A fibre cable's yarn and jacket must be clamped onto a brass post, permanently and without heat, so that a 40 N pull never reaches the glass. This part does the clamping. Sizes in mm, x along the post.

- Post: flange 3.8 across, rear face at x 1.3; then 3.0 across up to x 5.3, with two grooves 0.8 wide and 0.2 deep for the yarn; then a support tube 2.0 across up to x 9.3.
- Cable: jacket 3.0 across, pushed over the support tube; aramid yarn spread over the 3.0 length.
- The part is threaded on the cable beforehand and slides up over jacket and yarn to the flange.
- A rubber boot with a 3.3 bore is stretched over it afterwards; keep within 4.2 across.

200,000 are needed each year, for indoor use.

The part has to slide on loosely and then shrink for good, which calls for a ductile metal: brass C260, cut from drawn tube of 4.0 mm with a 0.3 mm wall. Its 3.4 mm bore leaves 0.2 mm all round for the yarn, and is too small to pass the 3.8 mm flange.

A stepped hexagon die closes it, and the shape given is the crimped one. Over the yarn it is 3.5 mm across flats, with the bore down to the post's 3.0 mm, so the yarn is forced into the grooves. Over the jacket it is 3.3 mm across flats with a 2.75 mm bore. That squeezes the 3.0 mm jacket against the support tube, with 0.375 mm left between them.

Each step is 4 mm long, to match the post. The corners stay within 4.0 mm, so the boot still goes over.

The model, in FreeCAD:

```python
"""Crimp sleeve. As crimped: one hexagon bites the yarn on the post, a smaller one the cable's jacket on the support tube"""

import math

import FreeCAD as App
import Part
from FreeCAD import Vector

post_d = 3
lip_len = 0.8
stop_t = 0.5
yarn_len = 4
support_len = 4
sleeve_d = 4
yarn_af = 3.5
jacket_af = 3.3
jacket_bore = 2.75
sleeve_x = lip_len + stop_t
jacket_x, post_end = sleeve_x + yarn_len, sleeve_x + yarn_len + support_len
x_axis = Vector(1, 0, 0)

crimps = []
for start, end, across_flats, bore in ((sleeve_x, jacket_x, yarn_af, post_d), (jacket_x, post_end, jacket_af, jacket_bore)):
    corner_r = across_flats / 2 / math.cos(math.pi / 6)
    corners = [
        Vector(start, corner_r * math.cos(i * math.pi / 3), corner_r * math.sin(i * math.pi / 3))
        for i in range(6)
    ]
    hexagon = Part.Face(Part.makePolygon(corners + corners[:1]))
    crimp = hexagon.extrude(x_axis * (end - start))
    crimps.append(crimp.cut(Part.makeCylinder(bore / 2, end - start, Vector(start, 0, 0), x_axis)))
sleeve = crimps[0].fuse(crimps[1])

tube = Part.makeCylinder(sleeve_d / 2, post_end - sleeve_x, Vector(sleeve_x, 0, 0), x_axis)
result = sleeve.common(tube)
Part.show(result)
```
